The landing gear of a cargo multicopter has arches made of two thin plates, and this block keeps the plates apart at one of their M4 bolts. The plates' inner faces are 44 mm apart, and each plate is a band 32 mm wide and 2 mm thick. Centred on the bolt, each plate also has two 3.3 mm holes, 8 mm to either side across the band, which can place the block and stop it turning while the arch is built lying flat. The bolt clamps with about 1 kN. The gear stands outdoors in rain. At 16 per aircraft the yearly need is 800.

800 a year doesn't pay for a mould, and the load is light, so the block is printed in PETG, which stands rain. It measures 22 x 24 mm in plan, which stays inside the 32 mm band, and 44 mm high. Over that outline, 1 kN of clamping gives about 2 MPa. PETG still creeps under lasting load, so the bolt needs a locking nut and an occasional check.

Two pegs, 3 mm across and 1.5 mm high, stand on one face only. They drop into the lower plate's holes, so all the blocks stay in place while the upper plate is laid on. They are shorter than a 2 mm plate is thick, so they don't stick out. With pegs on one face, the other is flat and lies on the printer's bed, and no support is needed. A 4.5 mm hole passes the bolt.

The model, in CadQuery:

```python
"""Arch spacer."""

import cadquery as cq

M4 = 4.5
PEG_D = 3
PEG_L = 1.5
ARCH_GAP = 44
SPACER_L, SPACER_W = 22, 24
ARCH_PEG = 8


def make_pegs(face, reach):
    """A pair that stands on this face, places a block on its plate and keeps it from turning"""
    return (
        face.pushPoints([(0, way * reach) for way in (1, -1)])
        .circle(PEG_D / 2)
        .extrude(-PEG_L)
    )


length = SPACER_L
width = SPACER_W
gap = ARCH_GAP
peg = ARCH_PEG

pegs = make_pegs(cq.Workplane("XY", origin=(0, 0, -gap / 2)), peg)
spacer = (
    cq.Workplane("XY")
    .box(length, width, gap)
    .edges("|Z")
    .fillet(3)
    .faces(">Z")
    .workplane()
    .hole(M4)
    .union(pegs)
)

result = spacer
```
